Four or five folding blades, in a pack 15 mm wide, turn on one pin across the end of a pocket tool's handle. From the middle of the pack, the handle's walls lie from 7.5 to 8.5 mm on each side, with reamed 4 mm holes like the blades' own; the pin must not clamp the pack, must come out for service, and may stand out 2 mm on each side. The hardest load is about 690 N across the pin from one locked blade, anywhere along the pack, in wet and dirty use; plan for 200,000 pins a year.

The blades must swing freely, so the pin's length has to set the width and not the screw's tightness. I use a headed barrel with a 17 mm shank, the distance over the walls. A standard M2.5 × 5 button screw seats on its end.

The worst case is a load at mid-span: 690 × 16 ÷ 4 ≈ 2.8 N·m. Even the bored section, with 5.2 mm³, sees only about 530 MPa, which hardened 420 stainless bears. The shank is ground to 3.97 mm after hardening, which leaves 0.03 mm of play in the walls, because play here shows at a blade's tip.

The 2.5 mm bore stops 7.3 mm in and the rest stays solid. Its mouth is opened to 2.6 mm for 1 mm, to clear the screw's neck. The rounded head is 4.7 mm across and 1.4 mm high, with a T8 socket. The blank is cold headed, and the finished pin is blackened.

The part in CadQuery (millimetres):

```python
"""Implement pivot. z = 0 is under the head, 8.5 mm from the middle of the pack, and the shank runs toward -z."""

from math import cos, hypot, radians, sin
import cadquery as cq


def polar(r, angle):
    return (r * cos(radians(angle)), r * sin(radians(angle)))


HALF_W = 8
PIVOT_D = 4
PIVOT_PLAY = 0.03
PANEL_H = 0.5
FACE = HALF_W + PANEL_H
BUTTON_HEAD = [(1.3, 1.4), (2.35, 0.8), (2.35, 0)]  # ISO 7380, M2.5
HEAD_FILLET = 0.9
T8 = 2.4
SOCKET = (T8, 1.1)
PIVOT_THREAD = 2.5
SCREW_L = 5
BORE_BEYOND = 2.3
PIVOT_L = 2 * FACE
PIVOT_CHAMFER, BORE_CSK = 0.2, 0.1
NECK_PLAY, NECK_DEPTH = 0.1, 1  # a counterbore in each pivot takes the unthreaded neck under its screw's head


def six_lobe(d, depth):
    """A hexalobular socket, ISO 10664: d over the lobes and 0.73 d between them."""
    corners = [polar(d * (0.58 if i % 2 == 0 else 0.345), 30 * i) for i in range(12)]
    return (
        cq.Workplane("XY")
        .polyline(corners).close()
        .extrude(-depth)
        .edges("|Z").filter(lambda e: hypot(e.Center().x, e.Center().y) > 0.5 * d)
        .fillet(0.08 * d)
        .edges("|Z").filter(lambda e: hypot(e.Center().x, e.Center().y) < 0.4 * d)
        .fillet(0.17 * d)
    )


def shank(d, length, lead=0.3):
    return [(d / 2, 0), (d / 2, lead - length), (d / 2 - lead, -length)]


profile = BUTTON_HEAD + shank(PIVOT_D - PIVOT_PLAY, PIVOT_L, PIVOT_CHAMFER)
top, foot = max(p[1] for p in profile), min(p[1] for p in profile)

piece = (
    cq.Workplane("XZ")
    .polyline([(0, top), *profile, (0, foot)]).close()
    .revolve(360, (0, 0), (0, 1))
    .edges("%CIRCLE").edges(">>Z[-2]")  # the rim of the head
    .fillet(HEAD_FILLET)
)
piece = piece.cut(six_lobe(*SOCKET).translate((0, 0, top)))

result = (
    piece
    .faces("<Z").workplane()
    .hole(PIVOT_THREAD, SCREW_L + BORE_BEYOND)
    .faces("<Z").workplane()
    .cskHole(PIVOT_THREAD + NECK_PLAY, PIVOT_THREAD + 2 * BORE_CSK, 90, NECK_DEPTH)
)
```
